When somebody pulls on a motor's power lead, the jacket must hold and not the terminals. I need the lower half of that grip; 30,000 a year.

The jacket is 6.5 across, with its middle 7.8 above a flat metal face. Above it, the cable outlet has two ribs across the lead, 3 mm apart, which press 0.6 into the jacket when its screws are tightened. Your part stands on the metal face and bears on the jacket from below, midway between those ribs.

The outlet comes down over it and holds it in a slot open at the bottom, 3.3 along the lead by 11.1 across at its narrow top, 3.8 above the face. The gateway for the lead above that is 9 wide. The part is dropped in by hand before the lead is laid, and may go in either way round. It sits close to live cores, at up to about 105 °C.

Midway between two ribs, a tooth bends the jacket into a shallow wave, which holds better than flat pressure. The jacket's underside lies 7.8 - 3.25 = 4.55 above the face. The tooth rises to 5.15, so it bites 0.6, as deep as the ribs.

The block under it is 3.2 x 11 and 3.8 high, with about 0.1 of play a side in the slot. Its sides draft 1° like the slot's, and its top edges are chamfered, so that the outlet finds its way over it. The tooth is 8.4 wide, to stay inside the 9 mm gateway, and 1.4 thick at its root.

Both halves are the same, so it can't be fitted wrongly. I mould it in PA6-GF30 V0: it insulates, resists flame beside live cores and keeps its stiffness when warm. It parts on its flat foot and needs no slides.

The model, in CadQuery:

```python
"""Cord clamp."""

import cadquery as cq

LEAD = 0.5  # lead-in chamfers
BITE = 0.6
GRIP_RIB = 1.1
CLAMP = (3.2, 11, 3.8)
POWER_CABLE, POWER_CABLE_Z, POWER_SLOT = 6.5, 7.8, 9


def grip_tooth(x, low, jacket_bottom, width):
    """The tooth that bites into the jacket from below, midway between the outlet's two ribs"""
    return (
        cq.Workplane("XY", origin=(x, 0, low))
        .rect(GRIP_RIB + 0.3, width)
        .extrude(jacket_bottom + BITE - low, taper=8)
    )


clamp = (
    cq.Workplane("XY")
    .rect(*CLAMP[:2])
    .extrude(CLAMP[2], taper=1)
    .faces(">Z")
    .edges()
    .chamfer(LEAD)
    .union(grip_tooth(0, CLAMP[2], POWER_CABLE_Z - POWER_CABLE / 2, POWER_SLOT - 0.6))
)

result = clamp
```
